Power and bus wires cross a robot joint through this tube, and their plugs, 11.4 mm across the corners, must pass it at assembly. It turns with the joint's output flange, at up to 20 rpm, and carries that rotation to an encoder at the far end. From the flange's outer face, the flange is 4 mm thick, with a 15.04 mm bore for the tube; a lip seal for a 15 mm shaft sits at 116.8 to 119.8 mm, and turns round the tube with the motor at 2020 rpm; a ball bearing of 15 mm bore sits at 124.8 to 128.8 mm. The encoder ring has a 14 mm bore and ends at 133 mm, on a shim that starts at 129.2 mm. Around the tube the narrowest passage is 16 mm. Only seal and bearing drag load it. 10,000 a year are needed.

The plugs ask for a 12 mm bore and the bearing for a 15 mm outside, so the wall is 1.5 mm over most of the 136 mm length. Drag is the only load, and that wall is ample.

The seal decides the material. Its lip rubs at π × 15 mm × 2020 rpm = 1.6 m/s, which would wear a groove in aluminium. The tube is therefore 42CrMo4, turned from drawn tube, hardened at the seal's track and ground along the stem.

An 18 mm head, 1 mm thick, stops against the flange's outer face and sets the length. The stem is bonded into the flange's bore with retaining compound, which holds the tube there and makes it turn with the flange. At the other end the stem steps down to an M14 × 0.5 thread: the shim and ring rest on the step and a thin nut holds them, so the encoder comes off again. The fine pitch saves the wall there. The seal goes on over this end, so a tapered fitting sleeve must cover the thread and the step, whose edges would cut its lip. The bore is chamfered at the head's end for the wires.

The model, in FreeCAD:

```python
"""Large wire tube. The flange's outer face, under the tube's head, is at z = -2; the stem runs from there toward +z."""

import FreeCAD as App
import Part
from FreeCAD import Vector

LEAD = 0.5  # lead-in chamfer
FLANGE_FLOOR = 4
PRELOAD_GAP = 1.5
WIRE_TUBE = 15
WIRE_BORE = 12
WIRE_HEAD = 18
WIRE_HEAD_HEIGHT = 1
TUBE_THREAD = 14
TUBE_NUT = (17, 2)
PIN_TRAVEL = 3
ENCODER_THICK = 2
ENCODER_GAP = 0.5
ENCODER_HUB = 1.3
ENCODER_SHIM = 0.5  # each ring has its own shim, picked in steps of 0.05 to give the gap
READER_HEIGHT = 2.5
PLATE_THICK = 2
PILLAR = 13


class Size:
    """One size of joint module. Its z runs from the housing's output face toward the lid, its x into the side port."""

    def __init__(self, floor, race_width, brim, spline_width, bearing, bulkhead_thick, stack, winding):
        self.floor = floor
        self.seat, self.bearing_outer, self.bearing_width = bearing
        self.front_bearing = self.floor + FLANGE_FLOOR + PRELOAD_GAP
        self.spline = self.front_bearing + self.bearing_width - 0.5
        self.race = self.spline + spline_width
        self.deck = self.race + race_width + brim
        self.bulkhead = self.deck + bulkhead_thick
        self.stator = self.bulkhead + 1 + winding
        self.stator_top = self.stator + stack
        self.star = self.stator_top + winding + 3.5
        self.boss = self.star - PIN_TRAVEL
        self.plate = self.boss + PILLAR
        self.plate_top = self.plate + PLATE_THICK
        self.output_ring = self.plate_top + READER_HEIGHT + ENCODER_GAP
        self.tube_shoulder = self.output_ring - ENCODER_HUB - ENCODER_SHIM
        self.tube_nut = self.output_ring + ENCODER_THICK
        self.tube_end = self.tube_nut + TUBE_NUT[1] + 0.3


LARGE = Size(floor=-2, race_width=24, brim=3.5, spline_width=14,
             bearing=(25, 47, 12), bulkhead_thick=5, stack=36, winding=6)


def outline(points):
    """A face in the XZ plane from corner points."""
    corners = [Vector(x, 0, z) for x, z in points]
    return Part.Face(Part.makePolygon(corners + corners[:1]))


def wire_tube_profile(s, stock=0):
    """Head; the ground stem for the output flange, the seal and the steady bearing; shoulder and thread for the output encoder's ring."""
    bore, stem, neck = WIRE_BORE / 2, WIRE_TUBE / 2 + stock, TUBE_THREAD / 2
    start, shoulder = s.floor - WIRE_HEAD_HEIGHT, s.tube_shoulder
    return [(bore + LEAD, start), (WIRE_HEAD / 2, start), (WIRE_HEAD / 2, s.floor), (stem, s.floor), (stem, shoulder - LEAD), (stem - 0.15 - stock, shoulder),
            (neck, shoulder), (neck, s.tube_end - 0.3), (neck - 0.3, s.tube_end), (bore, s.tube_end), (bore, start + LEAD)]


s = LARGE

tube = outline(wire_tube_profile(s)).revolve(Vector(0, 0, 0), Vector(0, 0, 1), 360)

result = tube
Part.show(result)
```
